Rear shell of a wall-mounted busbar enclosure; it carries everything inside. 2,000 a year. Millimetres; x, y from the middle, z from the wall.

- Plan 640x440; lid seats at z 127, touch guard at z 125.
- Openings, z 9.5 to 102.5: 248 wide at x ±160, top and bottom; 368 wide, both sides.
- Flange plates or further boxes close the openings; only then is the box IP65. Box connectors enter slots 6 wide, from z 3 to the rim, 9.5 beyond each opening's ends, and hook into wider channels behind a skin at least 5.5 thick.
- Foam gaskets, 4 wide and 1.5 proud: sunk 4 round the openings, 5 under the lid.
- At (±307, ±207), outside the lid seal: lid screws (thread 14x3, 25 long) and 5 mm wall screws.
- Bar supports: 4.8 tapping screws at x -285, -35, 285, y -85 and 60, seats z 14.
- Guard pillars, likewise: (35, 35), (35, -85), (85, -185), (210, -185), (116, 110), (235, 110).
- Guard latches hook behind the openings' front edges.
- Loads: 15 kg; 275 N sideways and 270 N outward on one support.
- Class II, IP65, -25 to +40 °C.

The shell must insulate, seal on five faces and hold hardware at twelve points, so it is one injection moulding in PC V0. The openings and their gasket grooves face sideways, and each wall therefore has its own slide in the mould.

Lid screws and wall screws share four corner posts. The lid thread starts at the rim. Below it a tapering bore, still 10.3 mm wide at the bottom, lets the wall screw's head down to a seat 4.5 mm thick with a 5.6 mm hole. The groove for the lid gasket passes inside the posts, so neither screw opens a way into the sealed room. Each wall screw carries 15 x 9.81 / 4 = 37 N.

The floor is 3.5 mm thick. Bosses 10 mm across rise from it to z 14, with 3.8 mm holes for the tapping screws. Between the paired openings the wall would be a block 72 mm wide. It is cored from the back, because a solid lump would cool slowly and sink.

CAD program (FreeCAD, mm):

```python
"""Base."""

import FreeCAD as App
import Part
from FreeCAD import Vector
from math import radians, tan

DRAFT = 0.5
WIDTH = 640
HEIGHT = 440
BASE_DEPTH = 127
FLOOR = 3.5
BACK_LIP = 3
POST_INSET, POST_R, POST_DRAFT, POST_RIB = 13, 10.5, 1.5, 18
ROOM_INSET, ROOM_CORNER, ROOM_R = 21, 33, 1.5
WALL_SCREW_SEAT, WALL_SCREW_HOLE = 4.5, 5.6  # a 5 mm screw clamps the seat flat on the wall
PIER_HALF, PIER_HOLE = 19, 4
CORE_WALL, CORE_R, PIER_SKIN, PIER_ROOF, CHANNEL_SKIN = 2, 1.5, 2.5, 3, 5.5  # what the coring leaves
BOSS_INSET, BOSS_PITCH, BOSS_D, BOSS_TOP, BOSS_HOLE, BOSS_ROOT = 35, 25, 10, 14, 3.8, 1
BOSS_RIB_T, BOSS_RIB_TOP = 2, 10
SHORT_WALL, LONG_WALL = WIDTH / 2, HEIGHT
OPENING_MARGIN, OPENING_BACK, OPENING_FRONT, OPENING_R = 36, 9.5, 102.5, 2
FLANGE_T = 6.5
TUNNEL_STEP, TUNNEL_DRAFT = 1, 1
GASKET_LIP, GASKET_W, GASKET_RIM, GASKET_R = 2.5, 4, 2, 3.5
GASKET_SUNK = 4
CONNECTOR_SLOT = (20.5, 26.5)
CONNECTOR_DEPTH, CONNECTOR_UNDERCUT, CONNECTOR_WAY_W, CONNECTOR_WAY_T = 7, 34, 7, 3
SLOT_CORING, RIM_CORE_D, RIM_CORE_DEPTH, RIM_CORE_INSET = 10, 2.6, 4, 20.9  # behind and beside the posts' threads
CHANNEL_BACK = ((18.2, 19.5), (24.7, 26), (19, CONNECTOR_UNDERCUT))  # from the box's corner
GROOVE_FRONT, END_POCKET_REACH, END_POCKET_DEPTH = 120.5, 7.5, 4.5
SEAL_CORING = ((12, 7), (5, 11), (2.5, 14))  # from the opening's end, and depth
SEAL_CORING_END, GASKET_FOOT_W = 1.3, 3.4
TROUGH_END = 0.5
PEG_INSET, PEG_Z, PEG_D, MIDDLE_PEG = 9, 117, 3, 45
SOCKET_W, SOCKET_DEPTH = 7, 8
FLANGE_RIB_W = 3
FLANGE_RIBS = {SHORT_WALL: (-100, 0, 100), LONG_WALL: (-160, -60, 60, 160)}
SILL_GAP_HALF, SILL_LUG_X, SILL_LUG_START, SILL_LUG_H = 37, 25, 17, 2
SAW_MARK = {SHORT_WALL: 110, LONG_WALL: 165}
SEAL_INSET, SEAL_CORNER = 6.5, 42
SEAL_PIER_HALF, SEAL_PIER_STEP = 33, 10
SEAL_R = 6
SEAL_W = 4
SEAL_DEPTH = 5
SEAL_LIP = 1.5
LID_THREAD_D, LID_THREAD_CORE, LID_THREAD_PITCH, LID_THREAD_GRIP = 14, 12, 3, 25  # a stub trapezoidal thread
LID_THREAD_END, LID_THREAD_BOSS = BASE_DEPTH - LID_THREAD_GRIP - LID_THREAD_PITCH, 19.6
GUARD_BACK = 125
UPPER_PILLARS = [(x, BOSS_INSET + 3 * BOSS_PITCH) for x in (116, 235)]  # two guard pillars, on bosses of their own outside the rows
QUARTERS = ((-1, 1), (1, 1), (1, -1), (-1, -1))
POSTS = [(sx * (WIDTH / 2 - POST_INSET), sy * (HEIGHT / 2 - POST_INSET)) for sx, sy in QUARTERS]


def spot(x, y, turn=0):
    return App.Placement(Vector(x, y, 0), App.Rotation(Vector(0, 0, 1), turn))


CORNERS = [spot(sx * WIDTH / 2, sy * HEIGHT / 2, turn) for (sx, sy), turn in zip(QUARTERS, (270, 180, 90, 0))]  # X and Y run into the box
PIERS = [spot(0, HEIGHT / 2), spot(0, -HEIGHT / 2, 180)]  # Y points out of the box, as on the flanges
SHORT_FLANGES = [pier * spot(x, 0) for pier in PIERS for x in (-SHORT_WALL / 2, SHORT_WALL / 2)]
LONG_FLANGES = [spot(-WIDTH / 2, 0, 90), spot(WIDTH / 2, 0, 270)]
FLANGES = {SHORT_WALL: SHORT_FLANGES, LONG_WALL: LONG_FLANGES}
SIDE = App.Placement(Vector(0, 0, 0), App.Rotation(Vector(1, 0, 0), 90))  # Y turns up, and Z into the wall


def placed(shapes, places):
    return [shape.transformed(place.toMatrix()) for place in places for shape in shapes]


def rect(x0, x1, y0, y1):
    return [(x0, y0), (x1, y0), (x1, y1), (x0, y1)]


def with_mirror(points):
    """The right half of an outline, followed by its left half."""
    return [*points, *((-x, y) for x, y in reversed(points) if x)]


def outline(points, corner, z, inset=0):
    """A closed wire at a height, with rounded corners, then moved inward by the inset."""
    if sum(a[0] * b[1] - b[0] * a[1] for a, b in zip(points, points[1:] + points[:1])) < 0:
        points = points[::-1]
    points = [Vector(x, y, z) for x, y in points]
    sides = [(b - a).normalize() for a, b in zip(points, points[1:] + points[:1])]
    normals = [Vector(-side.y, side.x, 0) for side in sides]
    corners = []
    for point, n1, n2 in zip(points, normals[-1:] + normals[:-1], normals):
        miter = (n1 + n2) * (1 / (1 + n1.dot(n2)))
        if corner:
            bend = corner if n1.cross(n2).z > 0 else -corner  # negative in a hollow corner
            centre, radius = point + miter * bend, bend - inset
            corners.append([centre - n * radius for n in (n1, (n1 + n2).normalize(), n2)])
        else:
            corners.append([point + miter * inset])
    edges = []
    for this, following in zip(corners, corners[1:] + corners[:1]):
        if corner:
            edges.append(Part.Arc(*this).toShape())
        edges.append(Part.LineSegment(this[-1], following[0]).toShape())
    return Part.Wire(edges)


def pad(points, start, end, draft=DRAFT, corner=0, r=0):
    """Extrudes an outline between two heights. It narrows toward the end by its draft, and r rounds the end's edges."""
    if not draft:
        return Part.Face(outline(points, corner, min(start, end))).extrude(Vector(0, 0, abs(end - start)))
    inset = abs(end - start) * tan(radians(draft))
    solid = Part.makeLoft([outline(points, corner, start), outline(points, corner, end, inset)], True, True)
    if r:
        solid = solid.makeFillet(r, [edge for edge in solid.Edges if abs(edge.CenterOfMass.z - end) < 0.001])
    return solid


def round_pad(d, x, y, start, end, draft=DRAFT):
    """A drafted round pad, whose diameter is that at its start."""
    length = abs(end - start)
    return Part.makeCone(d / 2, d / 2 - length * tan(radians(draft)), length, Vector(x, y, start), Vector(0, 0, end - start))


def box_outline(inset):
    return rect(inset - WIDTH / 2, WIDTH / 2 - inset, inset - HEIGHT / 2, HEIGHT / 2 - inset)


def inside_seal(grow, start):
    """All inside the lid seal's middle line, grown outward, from a height up to the rim. The line passes inside the posts and piers."""
    x, y = WIDTH / 2 - SEAL_INSET, HEIGHT / 2 - SEAL_INSET
    upper = [(SEAL_PIER_HALF, y - SEAL_PIER_STEP), (SEAL_PIER_HALF + SEAL_PIER_STEP, y), (WIDTH / 2 - SEAL_CORNER, y), (x, HEIGHT / 2 - SEAL_CORNER)]
    points = with_mirror([*upper, *((a, -b) for a, b in reversed(upper))])
    return Part.Face(outline(points, SEAL_R, start, -grow)).extrude(Vector(0, 0, BASE_DEPTH - start))


def opening_outline(wall, grow):
    half = wall / 2 - OPENING_MARGIN + grow
    return rect(-half, half, OPENING_BACK - grow, OPENING_FRONT + grow)


def gasket_band(wall):
    outer = pad(opening_outline(wall, GASKET_LIP + GASKET_W), 0, GASKET_SUNK, 0, GASKET_R + GASKET_W)
    return outer.cut(pad(opening_outline(wall, GASKET_LIP), 0, GASKET_SUNK, 0, GASKET_R))


def gasket_feet(wall):
    """Two stepped feet place a wall gasket, and fill the coring of the front bar's ends. Z points into the wall"""
    half, low = wall / 2 - OPENING_MARGIN, OPENING_FRONT + GASKET_LIP + 0.1
    return [
        pad(rect(s * (half - back), s * (half + SEAL_CORING_END), low, low + GASKET_FOOT_W), GASKET_SUNK, depth)
        for s in (-1, 1)
        for back, depth in SEAL_CORING
    ]


def flange_hollows(wall):
    """What a wall flange takes out of the base from the side. X runs along the wall, whose face lies at Y = 0."""
    half, mark, through = wall / 2 - OPENING_MARGIN, SAW_MARK[wall], ROOM_INSET + 2
    rib, rim = FLANGE_RIB_W / 2, GASKET_LIP + GASKET_W + GASKET_RIM
    gasket_z, groove_back = OPENING_FRONT + GASKET_LIP + GASKET_W / 2, OPENING_FRONT + rim
    pegs = [PEG_INSET - half, MIDDLE_PEG] if wall == LONG_WALL else [PEG_INSET - half]
    sockets = [-x for x in pegs]

    # Stepped tunnel, with ribs that centre a flange plate
    hollows = pad(opening_outline(wall, 0), 0, FLANGE_T, TUNNEL_DRAFT, OPENING_R)
    hollows = hollows.cut([
        pad(rect(x - rib, x + rib, z - 0.9, z + 0.9), FLANGE_T, 1, TUNNEL_DRAFT)
        for x in FLANGE_RIBS[wall]
        for z in (OPENING_BACK, OPENING_FRONT)
    ])
    hollows = hollows.fuse(pad(opening_outline(wall, -TUNNEL_STEP), FLANGE_T, through, TUNNEL_DRAFT, OPENING_R)).removeSplitter()
    if wall == LONG_WALL:
        gap = rect(-SILL_GAP_HALF, SILL_GAP_HALF, OPENING_BACK, OPENING_BACK + 3 * TUNNEL_STEP)
        hollows = hollows.fuse(pad(gap, 0, through, TUNNEL_DRAFT)).removeSplitter()
        gap_corners = [Vector(x, OPENING_BACK + TUNNEL_STEP / 2, FLANGE_T) for x in (-SILL_GAP_HALF, SILL_GAP_HALF)]
        hollows = hollows.makeFillet(OPENING_R, [
            min(hollows.Edges, key=lambda edge: (edge.CenterOfMass - point).Length) for point in gap_corners
        ])
        hollows = hollows.cut([
            pad(rect(x - rib, x + rib, OPENING_BACK - 1, OPENING_BACK + SILL_LUG_H), through, SILL_LUG_START, TUNNEL_DRAFT)
            for x in (-SILL_LUG_X, SILL_LUG_X)
        ])
    pads = [gasket_band(wall), *gasket_feet(wall)]

    # Groove under the rim, and end pockets that follow the gasket round its corners
    pads.append(pad(rect(1 - mark, mark - 1, groove_back, GROOVE_FRONT), 0, FLANGE_T, TUNNEL_DRAFT))
    gasket_rim = pad(opening_outline(wall, rim), 0, END_POCKET_DEPTH, -TUNNEL_DRAFT, GASKET_R + GASKET_W + GASKET_RIM)
    for s in (-1, 1):
        end_pocket = rect(s * (mark + 1), s * (half + END_POCKET_REACH), gasket_z, GROOVE_FRONT)
        pads.append(pad(end_pocket, 0, END_POCKET_DEPTH, TUNNEL_DRAFT).cut(gasket_rim))
        # Coring under the lid seal, stepped to follow its bend
        for back, depth in SEAL_CORING:
            coring = rect(s * (half - back), s * (half + SEAL_CORING_END), groove_back + 0.2, GROOVE_FRONT - 0.1)
            pads.append(pad(coring, END_POCKET_DEPTH, depth, TUNNEL_DRAFT))
    hollows = hollows.fuse(pads).removeSplitter()

    # Locating pegs and sockets
    fills = [round_pad(PEG_D, x, PEG_Z, FLANGE_T + 0.5, 0, TUNNEL_DRAFT) for x in pegs]
    for x in sockets:
        block = rect(x - SOCKET_W / 2, x + SOCKET_W / 2, PEG_Z - PEG_D, PEG_Z + SOCKET_W - PEG_D)
        fills.append(pad(block, FLANGE_T + 0.5, 0, TUNNEL_DRAFT))
    hollows = hollows.cut(fills)
    pads = [round_pad(PEG_D + 0.3, x, PEG_Z, 0, SOCKET_DEPTH) for x in sockets]

    # Marks at which the front bar may be sawn out
    pads += [pad(rect(x - 0.5, x + 0.5, gasket_z, BASE_DEPTH), 0, 0.5, 0) for x in (-mark, mark)]

    # Slots for box connectors
    for s in (-1, 1):
        for end, depth in ((BASE_DEPTH + 1, CONNECTOR_DEPTH), (LID_THREAD_END - FLOOR, SLOT_CORING)):
            pads.append(pad(rect(*(s * (wall / 2 - x) for x in CONNECTOR_SLOT), BACK_LIP, end), 0, depth, TUNNEL_DRAFT))
    return hollows.fuse(pads).removeSplitter().transformed(SIDE.toMatrix())


def back_hollows():
    """What is cored out of the base from the back"""
    under_rim, inner = BASE_DEPTH - SEAL_DEPTH - SEAL_LIP, CORE_WALL - ROOM_INSET
    near, far = CONNECTOR_SLOT[0] + 1, CONNECTOR_UNDERCUT
    channel = [(CHANNEL_SKIN, CHANNEL_BACK[0][1]), *CHANNEL_BACK, (CHANNEL_SKIN, far)]

    # Connector channels, which leave a boss round each post's thread, and hollow piers
    thread_boss = round_pad(LID_THREAD_BOSS, POST_INSET, POST_INSET, under_rim, LID_THREAD_END - CORE_WALL)
    channels = [pad(points, 0, under_rim, corner=CORE_R).cut(thread_boss) for points in (channel, [(b, a) for a, b in channel])]
    hollows = placed(channels, CORNERS)
    for x0, x1, skin in ((-far, -near, CHANNEL_SKIN), (-PIER_HALF, PIER_HALF, PIER_SKIN), (near, far, CHANNEL_SKIN)):
        hollows += placed([pad(rect(x0, x1, inner, -skin), 0, under_rim, corner=CORE_R)], PIERS)
    pier_top = rect(CORE_WALL - PIER_HALF, PIER_HALF - CORE_WALL, -SEAL_INSET - CHANNEL_SKIN, PIER_SKIN - SEAL_INSET)
    hollows += placed([pad(pier_top, under_rim, BASE_DEPTH - PIER_ROOF, corner=1)], PIERS)

    # Sills
    for wall, places in FLANGES.items():
        half = wall / 2 - OPENING_MARGIN + 0.5
        hollows += placed([pad(rect(-half, half, inner, -FLANGE_T), 0, OPENING_BACK - PIER_SKIN, corner=CORE_R, r=1)], places)
    return hollows


def corner_notches():
    """The open corners round the posts, which taper from the rim to the back."""
    rib = (POST_RIB + POST_RIB * tan(radians(TUNNEL_DRAFT)), -1)
    notch = pad([(-1, -1), rib, (POST_RIB, POST_RIB), rib[::-1]], BACK_LIP, BASE_DEPTH, 0)
    block = pad(box_outline(POST_INSET - POST_R), BASE_DEPTH, 0, POST_DRAFT, POST_R)
    return [corner.cut(block) for corner in placed([notch], CORNERS)]


def floor_bosses():
    xs = range(BOSS_INSET, WIDTH // 2 - BOSS_INSET + 1, BOSS_PITCH)
    ys = [HEIGHT // 2 - BOSS_INSET, *range(BOSS_INSET, HEIGHT // 2 - BOSS_INSET - BOSS_PITCH, BOSS_PITCH)]
    rows = [(sx * x, sy * y) for sx, sy in QUARTERS for x in xs for y in ys if x in (xs[0], xs[-1]) or y == ys[0]]
    return rows + UPPER_PILLARS


def floor_boss():
    """Boss for a 4.8 tapping screw, with a lead-in."""
    hole, top, foot = BOSS_HOLE / 2, BOSS_D / 2, BOSS_D / 2 + 0.2
    profile = [(hole, FLOOR), (foot + BOSS_ROOT, FLOOR), (foot, FLOOR + BOSS_ROOT), (top, BOSS_TOP), (hole + 0.5, BOSS_TOP), (hole, BOSS_TOP - 1.5)]
    wire = Part.makePolygon([Vector(x, 0, z) for x, z in profile + profile[:1]])
    return Part.Face(wire).revolve(Vector(0, 0, 0), Vector(0, 0, 1), 360)


x, y, cut = WIDTH / 2 - ROOM_INSET, HEIGHT / 2 - ROOM_INSET, ROOM_CORNER - ROOM_INSET
seat = SEAL_W / 2 + SEAL_LIP
diagonals = [corner * spot(BOSS_INSET, BOSS_INSET, 225) for corner in CORNERS]

base = pad(box_outline(0), 0, BASE_DEPTH, 0, POST_INSET)
base = base.cut(corner_notches())

# Room, seat of the guard and groove of the lid gasket
base = base.cut(pad(with_mirror([(x - cut, y), (x, y - cut), (x, cut - y), (x - cut, -y)]), BASE_DEPTH, FLOOR, r=ROOM_R))
base = base.cut(inside_seal(-seat, GUARD_BACK))
groove_floor = BASE_DEPTH - SEAL_DEPTH
base = base.cut(inside_seal(SEAL_W / 2, groove_floor).cut(inside_seal(-SEAL_W / 2, groove_floor)))
base = base.cut(back_hollows())
base = base.cut(placed([Part.makeCylinder(PIER_HOLE / 2, PIER_ROOF, Vector(0, -SEAL_INSET, BASE_DEPTH - PIER_ROOF))], PIERS))

# Posts: thread for the lid screw, and under it the seat of a wall screw
base = base.cut([Part.makeCylinder(LID_THREAD_D / 2, BASE_DEPTH - LID_THREAD_END, Vector(px, py, LID_THREAD_END)) for px, py in POSTS])
base = base.cut([round_pad(LID_THREAD_CORE, px, py, LID_THREAD_END, WALL_SCREW_SEAT) for px, py in POSTS])
base = base.cut([round_pad(WALL_SCREW_HOLE, px, py, WALL_SCREW_SEAT, 0) for px, py in POSTS])
base = base.cut(placed([round_pad(RIM_CORE_D, RIM_CORE_INSET, RIM_CORE_INSET, BASE_DEPTH, BASE_DEPTH - RIM_CORE_DEPTH)], CORNERS))

for wall, places in FLANGES.items():
    end, hollows = wall / 2 - OPENING_MARGIN - TROUGH_END, flange_hollows(wall)
    base = base.cut(placed(hollows.Solids, places))
    # Coring of the front bar, and ways in for the box connectors
    outer, inner = SEAL_INSET + seat, ROOM_INSET - PIER_SKIN
    trough = with_mirror([(end - inner + outer, -outer), (end, -inner)])
    base = base.cut(placed([pad(trough, GUARD_BACK, OPENING_FRONT + CORE_WALL, corner=1, r=0.7)], places))
    way_x, way_y = wall / 2 - CONNECTOR_SLOT[1], 0.8 - CONNECTOR_DEPTH - CONNECTOR_WAY_T
    ways = [
        pad(rect(wx - CONNECTOR_WAY_W / 2, wx + CONNECTOR_WAY_W / 2, way_y, way_y + CONNECTOR_WAY_T), BASE_DEPTH, PEG_Z)
        for wx in (-way_x, way_x)
    ]
    base = base.cut(placed(ways, places))

# Floor bosses; a rib ties the outermost to their corners
boss = floor_boss()
bosses = [boss.translated(Vector(bx, by, 0)) for bx, by in floor_bosses()]
boss_rib = pad(rect(BOSS_D / 2 - 1, BOSS_D + 4, -BOSS_RIB_T / 2, BOSS_RIB_T / 2), FLOOR - 1, BOSS_RIB_TOP)
base = base.fuse(bosses).removeSplitter()
base = base.fuse(placed([boss_rib], diagonals)).removeSplitter()

result = base
Part.show(result)
```
